Two wrist motors ride on the rear end of a robot's rolling forearm, and this part carries them. Measure backward from the forearm's end face. The forearm's journal, Ø130, passes through a ball bearing whose inner ring ends 6 mm ahead of that face, and this part must clamp that ring and, through it, the ring gear that turns the forearm. With the motors at 0° and 180°, the forearm offers six M6 threads on Ø108, at 54°, 90°, 126° and opposite, and a Ø6 dowel 30 from the axis at 90°. The motors are 88 mm square and weigh 3.35 kg each, with a Ø80 pilot, four M6 on Ø100 and a shaft 23 long; their axes lie 51.1 to either side. They drive two shafts that end at 21.5, through sleeve couplings of Ø18 × 40. The housing round it leaves Ø218. To zero the forearm's roll, a gauge is pinned to housing and ring; its pin needs a seat Ø4 × 4 in this part's rim, 4 mm behind the forearm's end face, at 149.4° (anticlockwise, seen from behind). Make 200 a year, for a dusty welding cell.

The shafts fix the length. Drive shaft end at 21.5, half a millimetre of gap and 23 mm of motor shaft put the motors' face 45 mm behind the forearm. With the part that reaches forward to the bearing, the ring is 51 high. It is round, Ø212, turned from 6061 bar and then milled for the motors.

A recess 6.5 mm deep goes over the journal. That is half a millimetre more than the journal sticks out, so the six screws press on the bearing's inner ring and not on the forearm's end. Their heads are sunk, with 19 mm of metal beneath.

Each motor has a seat 4 mm deep, and behind it a Ø26 bore that clears the coupling. Six blind pockets, Ø25 × 40, take about 0.3 kg out of the rim where nothing else needs the metal.

The part in CadQuery (millimetres):

```python
"""Motor ring. z runs backward from the bearing's inner ring, so the forearm's end face lies at z = 6; x points to the motor at 0 degrees."""

import math
import cadquery as cq

LEAD_IN = 0.5
PITCH = {3: 0.5, 4: 0.7, 5: 0.8, 6: 1, 8: 1.25, 10: 1.5, 12: 1.75, 14: 2}
CLEAR = {3: 3.4, 4: 4.5, 5: 5.5, 6: 6.6, 8: 9, 10: 11, 14: 15.5}
B61826 = {"bore": 130, "outside": 165, "width": 18}
SMALL_MOTOR = {
    "side": 88,
    "length": 158,
    "flange": 9,
    "neck": 40,
    "pilot": 80,
    "circle": 100,
    "bolt": 6,
    "shaft": 11,
    "shaft_length": 23,
    "key": 4,
}
COVER_BACK = -82
FOREARM_BACK = -88
SHAFT_Y = -44
SHAFT_Z = 26
SHAFT_R = math.hypot(SHAFT_Y, SHAFT_Z)
RING_R, WRIST_MOTOR_X = 106, -133


def level(z):
    return cq.Workplane("XY", origin=(0, 0, z))


def polar(r, angle, about=(0, 0)):
    return about[0] + r * math.cos(math.radians(angle)), about[1] + r * math.sin(math.radians(angle))


def circle_of(d, count, first=0, about=(0, 0)):
    return [polar(d / 2, first + k * 360 / count, about) for k in range(count)]


def turned(profile):
    """Revolves a profile of (r, z) about z."""
    return cq.Workplane("XZ").polyline(profile).close().revolve(360, (0, 0), (0, 1))


def placed(tool, plane, points=((0, 0),)):
    """Copies of a tool at points on a workplane, with z out of the metal."""
    return plane.pushPoints(points).eachpoint(lambda place: tool.val().moved(place), True)


def tap_drill(size):
    return round(size - PITCH[size] + 0.001, 1)


def drill(d, depth, end_d=None, end_depth=0):
    """A drill with a conical point; a narrower end may run deeper than the full diameter."""
    profile = [(0, 0), (d / 2, 0), (d / 2, -depth)]
    r, deep = d / 2, depth
    if end_d:
        r, deep = end_d / 2, depth + end_depth
        profile += [(r, -depth), (r, -deep)]
    return turned([*profile, (0, -deep - 0.6 * r)])


RING_SCREWS = [polar(54, a) for a in (54, 90, 126, 234, 270, 306)]
RING_DOWEL = (0, 30)

RING_H, RING_FLOOR = COVER_BACK - WRIST_MOTOR_X, COVER_BACK - FOREARM_BACK + 0.5  # clear of the forearm's end, so that the screws clamp bearing and ring gear
RING_BORE = B61826["bore"] + 0.18
MOTOR_RING = [
    (0, RING_FLOOR),
    (RING_BORE / 2, RING_FLOOR),
    (RING_BORE / 2, LEAD_IN),
    (RING_BORE / 2 + LEAD_IN, 0),
    (70, 0),
    (70, 1.5),
    (RING_R - 0.5, 1.5),
    (RING_R, 2),
    (RING_R, RING_H - 1),
    (RING_R - 1, RING_H),
    (0, RING_H),
]
WRIST_MOTORS = [(SHAFT_R, 0), (-SHAFT_R, 0)]
RING_SEAT = turned([
    (0, 0),
    (SMALL_MOTOR["pilot"] / 2 + LEAD_IN, 0),
    (SMALL_MOTOR["pilot"] / 2, -LEAD_IN),
    (SMALL_MOTOR["pilot"] / 2, -4),
    (13, -4),
    (13, -(RING_H - RING_FLOOR + 1)),
    (0, -(RING_H - RING_FLOOR + 1)),
])
RING_MOTOR_TAP = drill(SMALL_MOTOR["bolt"], 13, tap_drill(SMALL_MOTOR["bolt"]), 3 * PITCH[SMALL_MOTOR["bolt"]])
RING_MOTOR_TAPS = [p for at in WRIST_MOTORS for p in circle_of(SMALL_MOTOR["circle"], 4, 45, at)]
RING_POCKETS = [polar(88, a) for a in (60, 90, 120, 240, 270, 300)]  # save weight

dowel_plane = cq.Workplane(cq.Plane((*RING_DOWEL, RING_FLOOR), (1, 0, 0), (0, 0, -1)))

# The zeroing gauge's pin enters from the side in the transport pose.
gauge_x, gauge_y = SHAFT_Y / SHAFT_R, SHAFT_Z / SHAFT_R
gauge_plane = cq.Workplane(cq.Plane((RING_R * gauge_x, RING_R * gauge_y, 10), (0, 0, 1), (gauge_x, gauge_y, 0)))

ring = (
    turned(MOTOR_RING)
    .cut(placed(RING_SEAT, level(RING_H), WRIST_MOTORS))
    .cut(placed(RING_MOTOR_TAP, level(RING_H), RING_MOTOR_TAPS))
    .copyWorkplane(level(RING_H))
    .pushPoints(RING_SCREWS)
    .cboreHole(CLEAR[6], 11, RING_H - RING_FLOOR - 19)
    .cut(placed(drill(6, 9, 5.8, 1.5), dowel_plane))
    .cut(level(1.5).pushPoints(RING_POCKETS).circle(25 / 2).extrude(40))
    .cut(placed(drill(4, 4), gauge_plane))
)

result = ring
```
